Three silicone-covered generator leads, each 8.5 mm thick, leave an aircraft engine side by side across a flat aluminium plate, and pass under the rim of a spinning drum. They must be kept down on the plate, or the drum will cut them. Taking the middle lead on the plate as datum, with x away from the drum along the leads and y across them, the plate has M3 threads at y ±17 mm. The drum turns about an upright axis at (−75, 36) with a radius of 69 mm, its rim 12 mm above the plate. The engine shakes at 125 Hz and the leads get warm. One is needed per engine, 100 a year.

Flat on the plate, the leads have 12 − 8.5 = 3.5 mm to the rim, so the clamp only has to hold them there without cutting their soft cover.

It is a bridge, 41 mm long, 10 mm wide and 11 mm high, with one shared channel of 25.9 x 8.5 mm. The channel's upper corners are rounded to the leads' radius. One channel is simpler than three grooves, and the leads steady each other. The roof is 2.5 mm thick.

The channel's edges are rounded to a radius of 1 mm, all round both mouths. Left square, they would chafe through the soft silicone as the engine shakes. Between the roundings, 8 mm of straight channel hold the leads.

The screw heads would be too high to pass under the drum. The whole clamp therefore stays outside its radius, 3.3 mm away at the nearest corner.

PA12 is tough, insulates and stands the warmth. For 100 a year I have it sintered, lying on its back, so no tool is needed. Two M3 screws hold it down, with weak threadlocker in the plate's threads: warm nylon creeps under their heads, and the shaking would then undo them.

The model, in OpenSCAD:

```openscad
// Lead clamp.

$fn = 96;

GENERATOR_WIRE = 8.5;
LEAD_CLAMP_H = 11;
LEAD_CLAMP_SCREWS = [[0, -17], [0, 17]];
CLEAR_3 = 3.4;

width = 10;
length = 41;
corner_r = 3;
mouth_r = 1;
eps = 0.01;

r = GENERATOR_WIRE / 2;

// [x, growth of the channel] from the middle of the clamp to its face
mouth = concat(
    [[-eps, 0]],
    [for (i = [0 : 24])
        let (a = i * 90 / 24)
        [width / 2 - mouth_r + mouth_r * sin(a), mouth_r * (1 - cos(a))]]
);

module block() {
    linear_extrude(LEAD_CLAMP_H)
        offset(r = corner_r)
            square([width - 2 * corner_r, length - 2 * corner_r], center = true);
}

// One step of the channel: widens from a to b, then runs straight out of the clamp
module channel_step(a, b) {
    rotate([90, 0, 90])
        hull()
            for (y = [-2 * r - 0.2, 2 * r + 0.2], z = [-2 * r, r])
                translate([y, z, 0]) {
                    translate([0, 0, a[0]])
                        cylinder(h = b[0] - a[0], r1 = r + a[1], r2 = r + b[1]);
                    translate([0, 0, b[0]])
                        cylinder(h = width / 2 + eps - b[0], r = r + b[1]);
                }
}

// Both mouths of the channel are rounded, so that they don't chafe the leads
module channel() {
    for (side = [0, 1])
        mirror([side, 0, 0])
            for (i = [0 : len(mouth) - 2])
                channel_step(mouth[i], mouth[i + 1]);
}

difference() {
    block();
    channel();
    for (p = LEAD_CLAMP_SCREWS)
        translate([p[0], p[1], -eps])
            cylinder(h = LEAD_CLAMP_H + 2 * eps, d = CLEAR_3);
}
```
